A collaborative robot arm stands on this base piece, through which its cables enter. Heights are from the mounting face.

- Below: a ring with a 130 mm centring bore, four M10 screws on a 180 mm circle at 45°, and two 6 mm dowels at 45° and 225°, 74.5 mm from the axis, standing out 7.5 mm. Four notches in the ring's lower edge, 46 mm wide and 19 mm high, open its bore to the air outside.
- Above: the first joint's spigot, 127.9 mm in diameter and 18 mm deep, enters at 79 mm. It has sixteen radial M6 threads, 9 mm below that mouth and evenly spaced, and a 4 mm dowel at 0°, midway between two, that sets the zero. A 17 mm rubber band, 142 mm outside, covers the screws.
- Side, at 90°: an M20 cable fitting at 34 mm height, its shoulder 80 mm from the axis. Cables pass up the middle.
- Worst tilting moment 743 N m; coolant mist; 25 a year.

Nearly everything is round about one axis, so the foot is turned from 6061-T6 bar and finished on the mill. The bore is 116 mm, open above for the cables. A 3 mm floor closes it below: without one, the ring's notches would let coolant mist in to the cables and the first joint. Thick tube would save some 2 kg of chips, but would need a separate bottom, bonded and sealed all round.

The 204 mm rim is 14 mm thick under the M10 heads. Above it the body tapers to 148 mm at 58 mm height. The 28 mm bolt pockets then reach inward to 76 mm from the axis and just miss the neck at 74 mm.

A 129.9 mm spigot, 3 mm deep, centres the foot below, and reamed holes take the dowels. A screw sees at most about 743/0.18 = 4.1 kN.

The upper socket is bored to 128 mm. Its wall, 5.8 mm under the band, is thin enough for the radial screws to clamp it. Even with half the wall lost to countersinks, bending stays near 20 MPa. A 4 mm keyway takes the zero dowel, and a milled flat seats the cable fitting.

CAD program (build123d, mm):

```python
"""Foot."""

import math
from types import SimpleNamespace as Sizes
from build123d import *

CLEAR = {3: 3.4, 4: 4.5, 5: 5.5, 6: 6.6, 8: 9, 10: 11}
SINK = 2.24  # ISO 10642 head, in screw diameters
PILOT_PLAY = 0.04
SLIDE = 0.03
SHAFT_PRESS = 0.05
LEAD = 0.5
RISER_H = 25
RISER_BORE = 130
FOOT_D, FOOT_RIM, FOOT_CONE_D, FOOT_CONE_Z, FOOT_BORE, FOOT_PCD, FOOT_SCALLOP, FOOT_PILOT = 204, 14, 148, 58, 116, 180, 28, 3
FOOT_FLOOR = 3  # its thickness; it keeps coolant mist out of the bore
RISER_DOWEL, RISER_DOWEL_R = (6, 40), 74.5
CONDUIT_Z = 34
CONDUIT_FACE = 80
CONDUIT_D = 24
SHOULDER_H = 165
GAP = 1
BAND_T = 1.2
HEAD_SUNK = 0.4
LARGE_SOCKET = Sizes(name="Large", outer=142, bore=128, depth=18, band=17, rim=9, row=9, key=(4, 10), screw=6, length=16, count=16)
MEDIUM_SOCKET = Sizes(name="Medium", outer=108, bore=96, depth=15, band=14, rim=8, row=7.5, key=(4, 10), screw=5, length=12, count=16)
SMALL_SOCKET = Sizes(name="Small", outer=84, bore=74, depth=10, band=9, rim=6, row=5, key=(3, 8), screw=3, length=10, count=16)
HEAVY_WIRE, LIGHT_WIRE = 2.6, 1.6  # PTFE wire of 2.5 and 0.75 mm2, for 32 and 12 A
ARM_BUS, WRIST_BUS = Sizes(plug="Power plug", wire=HEAVY_WIRE, data=3.4), Sizes(plug="Wrist power plug", wire=LIGHT_WIRE, data=2.8)
LARGE = Sizes(name="Large", socket=LARGE_SOCKET, d=148, wall=5, axis=85, top=185, branch=95, blend=8, rim=(140, 30), cap=(156, 19), cap_r=8, cap_boss=12,
              size=32, out=(92, 6), gear=80, race=112, tilt=450, flange=(138, 34, 48), spline=(100, 60), seal=(120, 140, 12),
              pcd=125, bolts=(6, 35, 8), out_bolts=(8, 20, 72), dowel=(6, 14), web=(54, 68), carrier=(112, 63, 128), shield=5,
              bearing=("6806", 30, 42, 7), stator=(100, 60, 75, 121), flat=1, tube=(20, 1), steady=("6704", 20, 27, 4), hub=32, ring=44,
              star=(54, 3), spoke=4, slip=5.4, shock=841, solenoid=(26, 16, 13), plunger=15, stroke=3, standoff=16,
              buses=(ARM_BUS, ARM_BUS), sockets=(34, 38, 12), notch=16, plug="Large motor plug", wire=HEAVY_WIRE, lead_slot=(26, 11),
              watts=750, amps=17, torque=(281, 433), grams=(1000, 560, 940, 190, 250, 1250, 330))
MEDIUM = Sizes(name="Medium", socket=MEDIUM_SOCKET, d=120, wall=5, axis=64, top=152, branch=76, blend=4, rim=(113, 22), cap=(123, 16), cap_r=10, cap_boss=11,
               size=25, out=(60, 5), gear=60, race=85, tilt=156, flange=(107, 28, 39), spline=(76, 49), seal=(90, 110, 10),
               pcd=96, bolts=(5, 25, 8), out_bolts=(8, 16, 44), dowel=(4, 12), web=(44, 56), carrier=(86, 52, 99), shield=5,
               bearing=("6805", 25, 37, 7), stator=(74, 46, 63, 93), flat=1, tube=(17, 1), steady=("6703", 17, 23, 4), hub=27, ring=38,
               star=(44, 3), spoke=4, slip=2.6, shock=369, solenoid=(18, 15, 13), plunger=9, stroke=3, standoff=16,
               buses=(ARM_BUS, WRIST_BUS), sockets=(24, 30, 12), notch=16, plug="Motor plug", wire=HEAVY_WIRE, lead_slot=(16, 8),
               watts=550, amps=13, torque=(140, 204), grams=(490, 280, 285, 90, 120, 520, 140))
SMALL = Sizes(name="Small", socket=SMALL_SOCKET, d=90, wall=4, axis=49, top=119, branch=56, blend=2.5, rim=(88, 15), cap=(94, 12), cap_r=9, cap_boss=7,
              size=17, out=(44, 4), gear=44, race=63, tilt=64, flange=(79, 21, 29), spline=(54, 36), seal=(68, 82, 7),
              pcd=71, bolts=(3, 20, 6), out_bolts=(5, 12, 33), dowel=(3, 10), web=(33, 42), carrier=(62, 38, 71), shield=4,
              bearing=("6803", 17, 26, 5), stator=(50, 30, 47, 66), flat=0.6, tube=(12, 1), steady=("6701", 12, 18, 4), hub=21, ring=28,
              star=(31, 2), spoke=3, slip=0.8, shock=143, solenoid=(13, 13, 11), plunger=7, stroke=2, standoff=15,
              buses=(WRIST_BUS, WRIST_BUS), sockets=(17, 22, 10), notch=12, plug="Motor plug", wire=LIGHT_WIRE, lead_slot=(16, 7),
              watts=150, amps=4, torque=(38, 70), grams=(230, 125, 95, 40, 50, 170, 45))
LIP = 2
BOARD_T = 1.6
RING_T = 3
RING_HUB = 5
RING_AIR = 2.5
SLEEVE_WALL = 2
SLEEVE_LEAD = 2
HUB_LIP = 1
HUB_AIR = 1.5
for j in (LARGE, MEDIUM, SMALL):
    j.bore, j.shaft, j.race_w = j.d - 2 * j.wall, j.bearing[1], j.bearing[3]
    j.front_race, j.shield_top = j.carrier[1] + LIP, j.carrier[2] + j.shield
    j.rear_race = j.shield_top - LIP - j.race_w
    j.board, j.standoff_r, j.lead_r = j.shield_top + j.standoff, (j.carrier[0] + j.stator[0]) / 4, (j.stator[0] + j.stator[1]) / 4
    j.steady_z, j.tube_end = j.board - HUB_AIR - j.steady[3], j.board + BOARD_T + RING_AIR + RING_T + RING_HUB
    j.shaft_nose, j.shaft_end, j.ring_z = j.flange[2] - 4, j.steady_z - HUB_LIP, j.board - RING_AIR - RING_T
    j.star_z, j.post = j.shield_top + 3, j.top - j.cap_boss - j.web[1]
    j.cable_r, j.board_d, j.notch_r = (j.carrier[0] + j.bore) / 4, j.bore - 6, j.bore / 2 - 6
    j.seat, j.tube_bore, j.roller = j.flange[0] + 0.2, j.tube[0] - 2 * j.tube[1], round((j.race - j.out[0]) / 8)
    j.hub_z, j.journal, j.wave_seat = j.rear_race + j.race_w + 0.5, j.shaft - 1 + SHAFT_PRESS, j.shaft - 1 - SLIDE
    j.cup, j.parting, j.seal_floor = j.flange[1] - 7, (j.flange[1] + j.flange[2]) / 2, LEAD + j.seal[2]
    j.pin_z, j.sleeve_bore, j.sleeve_end = j.star_z - j.shield_top + j.star[1] / 2, j.seal[0] - 2 * SLEEVE_WALL, j.seal_floor + SLEEVE_LEAD
    j.sunk = j.solenoid[2] / 2 - j.pin_z
UP, DOWN = (Align.CENTER, Align.CENTER, Align.MIN), (Align.CENTER, Align.CENTER, Align.MAX)
CUT = Mode.SUBTRACT
FLIP = Rot(180, 0, 0)


def polar(r, angle):
    return r * math.cos(math.radians(angle)), r * math.sin(math.radians(angle))


def circle_of(r, count, start=0.0):
    return [polar(r, start + 360 * k / count) for k in range(count)]


def facing(at, normal, x=None):
    """A place whose z axis is the normal."""
    return Location(Plane(origin=at, x_dir=x, z_dir=normal))


def broken(points):
    """Corners (r, z), with a chamfer where a third number gives its size."""
    out = []
    for before, p, after in zip(points[-1:] + points[:-1], points, points[1:] + points[:1]):
        ends = [(Vector(*q[:2]) - Vector(*p[:2])).normalized() * p[2] + Vector(*p[:2]) for q in (before, after)] if len(p) > 2 else [Vector(*p)]
        out += [(v.X, v.Y) for v in ends]
    return out


def half_section(*points):
    """The sketch that a turned piece is revolved from: corners as (diameter, z, chamfer)."""
    with BuildSketch(Plane.XZ) as sketch:
        Polygon(*broken([(p[0] / 2, *p[1:]) for p in points]), align=None)
    return sketch.sketch


def rod(d, z0, z1, mode=Mode.ADD):
    with Locations((0, 0, z0)):
        Cylinder(d / 2, z1 - z0, align=UP, mode=mode)


def block(w, h, z0, z1, mode=Mode.ADD):
    with Locations((0, 0, z0)):
        Box(w, h, z1 - z0, align=UP, mode=mode)


def drill(d, depth):
    rod(d, -depth, 0, CUT)


def ream(d, depth):
    """A blind dowel hole, with the pilot drill a millimetre deeper."""
    drill(d, depth)
    drill(round(d) - 0.3, depth + 1)


def countersink(d, depth):
    head = SINK * d
    drill(CLEAR[d], depth)
    with Locations((0, 0, 1)):
        Cone(d / 2, head / 2 + 1, (head - d) / 2 + 1, align=DOWN, mode=CUT)


def make_ring(outer, inner, z0, z1):
    """A plain ring, here the stock cut away for the band's seat."""
    with BuildPart() as ring:
        rod(outer, z0, z1)
        rod(inner, z0, z1, CUT)
    return ring.part


def ring_screws(k, d):
    """The radial screws of a socket, on the diameter d. The socket's mouth is z = 0, and it opens toward +z."""
    return [Rot(0, 0, (n + 0.5) * 360 / k.count) * Pos(d / 2, 0, -k.row) * Rot(0, 90, 0) for n in range(k.count)]


def screw_seat(k):
    return k.outer - 2 * BAND_T - 2 * HEAD_SUNK


def keyway(k):
    """Width and depth."""
    return k.key[0] + PILOT_PLAY, k.row + k.key[0] / 2 + 0.5


def cut_socket(k, mouth):
    """Band seat, bore, keyway and countersunk holes."""
    width, depth = keyway(k)
    with Locations(mouth):
        add(make_ring(k.outer + 6, k.outer - 2 * BAND_T, -k.band, 0), mode=CUT)
        add(revolve(half_section((0, 0), (k.bore + 2 * LEAD, 0), (k.bore, -LEAD), (k.bore, -k.depth), (0, -k.depth)), Axis.Z, mode=Mode.PRIVATE), mode=CUT)
    with Locations(mouth * Pos(k.bore / 2, 0)):
        block(k.outer - k.bore, width, -depth, 0, CUT)
    with Locations(*[mouth * p for p in ring_screws(k, screw_seat(k))]):
        countersink(k.screw, (k.outer - k.bore) / 2)


FOOT_H = SHOULDER_H - LARGE.axis - GAP
FOOT_BOLTS, FOOT_DOWELS, DOWEL_OUT = circle_of(FOOT_PCD / 2, 4, 45), circle_of(RISER_DOWEL_R, 2, 45), (RISER_DOWEL[1] - RISER_H) / 2
CONDUIT_PORT = facing((0, CONDUIT_FACE, CONDUIT_Z), (0, 1, 0), (1, 0, 0))

k, pilot = LARGE_SOCKET, RISER_BORE - 0.1
with BuildPart() as foot:
    revolve(half_section((0, -FOOT_PILOT), (pilot, -FOOT_PILOT, LEAD), (pilot, 0), (FOOT_D, 0, LEAD), (FOOT_D, FOOT_RIM), (FOOT_CONE_D, FOOT_CONE_Z),
                         (FOOT_CONE_D, FOOT_H - k.band, 1.5), (k.outer, FOOT_H - k.band), (k.outer, FOOT_H), (FOOT_BORE, FOOT_H),
                         (FOOT_BORE, FOOT_FLOOR - FOOT_PILOT), (0, FOOT_FLOOR - FOOT_PILOT)), Axis.Z)
    cut_socket(k, Pos(0, 0, FOOT_H))
    with Locations(*FOOT_BOLTS):
        rod(FOOT_SCALLOP, FOOT_RIM, FOOT_H, CUT)
        rod(CLEAR[10], 0, FOOT_RIM, CUT)
    with Locations(*[Pos(*p) * FLIP for p in FOOT_DOWELS]):
        ream(RISER_DOWEL[0] + SLIDE, DOWEL_OUT + 1)
    with Locations(CONDUIT_PORT):
        rod(CONDUIT_D + 2, 0, 30, CUT)
        drill(20, 26)

result = foot.part
```
